A foam sword is mounted across the tool face of an indoor robot arm, and this adapter joins the two, 80 a year; from the centre of the face, x points along the blade. The face is 63 mm across and has M6 threads at radius 25 mm, at 0, 90, 180 and 270°, a 31.5 mm recess 6 mm deep, and a 6 mm pin hole at radius 25 mm and −135° that must fix the adapter's direction. At a height of 11 mm stand two rod clamps, 12 × 35 mm and centred at x = ±21.5 mm, whose M4 screws come down at y = ±13 mm, and two guard pillars with 8 mm M4 studs at (0, ±13) mm; the blade's tip, at x = 586 mm, may be pushed with 20 N from any side.

The adapter is a disc as wide as a 63 mm tool face and 11 mm thick, turned from 6061-T6, with everything else drilled into it.

A spigot of 31.4 × 2.5 mm drops into the recess and centres it. A 6 mm dowel, pressed 6 mm deep at −135°, enters the pin hole, so the adapter fits one way round only.

Two of the four M6 screws lie under the rod clamps. All heads are therefore sunk, in counterbores 6.5 mm deep, which leaves 4.5 mm of metal below them. A 20 N push at the tip twists the disc with 20 × 0.586 = 11.7 N m, or 117 N for each screw, which friction holds.

The clamps' M4 threads go right through and offer 11 mm. Those for the pillars are blind, 8.5 mm deep for the 8 mm studs. The outer edges have 0.5 mm chamfers.

The model, in CadQuery:

```python
"""Saddle."""

import math
import cadquery as cq

SLIP = 0.03
LEAD = 0.5
PITCH = {2: 0.4, 2.5: 0.45, 3: 0.5, 4: 0.7, 5: 0.8, 6: 1}
CLEAR = {2: 2.3, 2.5: 2.8, 3: 3.4, 4: 4.5, 5: 5.5, 6: 6.6, 8: 9}
PIN_GRIP = 0.02  # a dowel's hole is reamed so much under size
DRILL_POINT = 140


def polar(r, angle):
    return r * math.cos(math.radians(angle)), r * math.sin(math.radians(angle))


TOOL_R = 31.5
TOOL_BORE = 15.75
TOOL_CIRCLE = 25
TOOL_DOWEL = (6, 12)
SWORD_TURN = 135
SADDLE_T = 11
CLAMP_X = 21.5
CLAMP_SCREW_Y = 13
GUARD_POST_L = 30
GUARD_POST = (4, 7, GUARD_POST_L, 8, 10)
GUARD_SPOTS = [(0, CLAMP_SCREW_Y), (0, -CLAMP_SCREW_Y)]


def pilot(d, depth, kind):
    """Diameter and depth of the drill that goes before a tap or reamer."""
    if kind == "tap":
        return d - PITCH[d], depth + 2 * PITCH[d]
    return round(d - 0.21, 1), depth + 0.6


def blind_hole(d, depth, kind):
    """A blind hole down from the origin, to be cut; it ends in its drill's point."""
    pilot_d, pilot_depth = pilot(d, depth, kind)
    tip = pilot_d / 2 / math.tan(math.radians(DRILL_POINT / 2))
    return (
        cq.Workplane("XZ")
        .polyline([
            (0, 0), (d / 2, 0), (d / 2, -depth), (pilot_d / 2, -depth),
            (pilot_d / 2, -pilot_depth), (0, -pilot_depth - tip),
        ])
        .close()
        .revolve(360, (0, 0, 0), (0, 1, 0))
    )


spigot = cq.Workplane("XY").circle(TOOL_BORE - SLIP).extrude(-2.5).faces("<Z").chamfer(LEAD)
saddle = cq.Workplane("XY").circle(TOOL_R).extrude(SADDLE_T).edges("%CIRCLE").chamfer(LEAD).union(spigot)

saddle = (
    saddle.faces(">Z").workplane(origin=(0, 0, SADDLE_T))
    .polarArray(TOOL_CIRCLE, 0, 360, 4)
    .cboreHole(CLEAR[6], 10.5, 6.5, SADDLE_T)
)
saddle = (
    saddle.faces(">Z").workplane(origin=(0, 0, SADDLE_T))
    .rarray(2 * CLAMP_X, 2 * CLAMP_SCREW_Y, 2, 2)
    .hole(4, SADDLE_T)
)

guard_hole = blind_hole(4, GUARD_POST[3] + 0.5, "tap")
for x, y in GUARD_SPOTS:
    saddle = saddle.cut(guard_hole.translate((x, y, SADDLE_T)))

# the pin for the flange's 6 H7 hole
pin_hole = blind_hole(TOOL_DOWEL[0] - PIN_GRIP, TOOL_DOWEL[1] / 2 + 0.5, "ream")
saddle = saddle.cut(
    pin_hole.rotate((0, 0, 0), (1, 0, 0), 180).translate((*polar(TOOL_CIRCLE, -SWORD_TURN), 0))
)

result = saddle
```
